A drone's arm folds sideways by 60° between two hub plates. This piece grips the arm tube and carries the swivel.

- Datum: tube axis. The plates' inner faces lie 22 mm above and below it.
- Tube: 20 mm outside; a 2 mm spring pin enters a hole in its crown.
- Swivel axis: vertical, 12.5 mm to one side of the tube. Bush flanges present thrust faces 21.25 mm above and below the tube axis. From each plate comes a 4 mm shoulder screw, M3, reaching 7 mm past its shoulder.
- The grip on the tube must not change when the swivel screws are undone.
- The side away from the swivel sweeps between the plates and must not touch them.
- Load: 108 N down from the arm's lift, along the tube's centre line.
- Number: 4,000 a year, for dry outdoor use.

Swivel and grip have to be independent, so each gets its own post on a one-piece ring.

The solid post stands on the swivel axis and ends 21.25 mm above and below the tube, on the bush flanges. Each end is threaded M3 for 9 mm, so the 7 mm screw seats on its shoulder and not at the bottom of the thread. The load sits 12.5 mm off this post, and 108 x 12.5 / 42.5 gives only 32 N sideways at each end.

The other post is slit by 0.8 mm. A countersunk M3 screw of its own closes it on the tube, with about 9 mm of thread. This post stops at 20.5 mm and its screw head lies flush, which leaves 1.5 mm to each plate during the swing.

The ring is 3 mm thick, since everything hangs on one side. The piece is milled from 7.5 mm thick 6061-T6, then drilled, tapped and slit.

CAD program (build123d, mm):

```python
"""Pivot holder. The tube's axis is z, y points up, and the swivel stands at -x."""

import math
from build123d import *

M3, M3_CLEAR, M3_CORE = 3, 3.2, 2.5
TUBE_D = 20
HOLDER_T = 7.5
POST_W = 7.5
POST_AT = 12.5
BAND_FILLET = 2.1
POST_ROUND = 3
FIXED_H = 22
ROOT_BAND_R = 13  # the ring's outer radius: it is stout, since the folding arm hangs on one post
SINK_D = 6.8
PIN_D = 2
SLIT_POST_H, SLIT, SLIT_THREAD, POST_THREAD, POST_DEEP = 20.5, 0.8, 11, 9, 11
BUSH_T = 0.75
PIVOT_H = FIXED_H - BUSH_T
BASE = (Align.CENTER, Align.CENTER, Align.MIN)
CUT = Mode.SUBTRACT


def drill(d, depth, plane):
    """Cuts a blind hole with its 118 degree point into the piece being built, along the plane's normal."""
    point = d / 2 / math.tan(math.radians(59))
    with Locations(plane):
        Cylinder(d / 2, depth, align=BASE, mode=CUT)
    with Locations(plane.offset(depth)):
        Cone(d / 2, 0, point, align=BASE, mode=CUT)


def holder_blank(outline, pinned):
    with BuildPart() as blank:
        extrude(outline, amount=HOLDER_T / 2, both=True)
        fillet([e for e in blank.edges().filter_by(Axis.Y) if abs(e.center().X) > POST_AT], POST_ROUND)
        if pinned:
            with Locations(Plane((0, 0, 0), z_dir=(0, 1, 0))):
                Cylinder(PIN_D / 2, FIXED_H, align=BASE, mode=CUT)
    return blank.part


def swivel_outline(height):
    """A ring about the tube between two posts, of which the one at -x reaches this far up and down."""
    with BuildSketch() as outline:
        Circle(ROOT_BAND_R)
        for x, reach in ((-POST_AT, height), (POST_AT, SLIT_POST_H)):
            with Locations((x, 0)):
                Rectangle(POST_W, 2 * reach)
        fillet([v for v in outline.vertices() if abs(v.Y) < ROOT_BAND_R], BAND_FILLET)
        Circle(TUBE_D / 2, mode=CUT)
    return outline.sketch


height = PIVOT_H

blank = holder_blank(swivel_outline(height), pinned=True)
with BuildPart() as ring:
    add(blank)
    with Locations((POST_AT, 0)):
        Box(2 * POST_W, SLIT, HOLDER_T, mode=CUT)
    with Locations(Plane((POST_AT, SLIT_POST_H, 0), z_dir=(0, -1, 0))):
        Cylinder(M3 / 2, 2 * SLIT_POST_H, align=BASE, mode=CUT)
        Cylinder(M3_CLEAR / 2, SLIT_POST_H, align=BASE, mode=CUT)
        Cone(SINK_D / 2, 0, SINK_D / 2, align=BASE, mode=CUT)
    with Locations(Plane((POST_AT, -SLIT_THREAD, 0), z_dir=(0, -1, 0))):
        Cylinder(M3_CLEAR / 2, SLIT_POST_H, align=BASE, mode=CUT)
    for side in (1, -1):
        end = Plane((-POST_AT, side * height, 0), z_dir=(0, -side, 0))
        drill(M3_CORE, POST_DEEP, end)
        with Locations(end):
            Cylinder(M3 / 2, POST_THREAD, align=BASE, mode=CUT)

result = ring.part
```
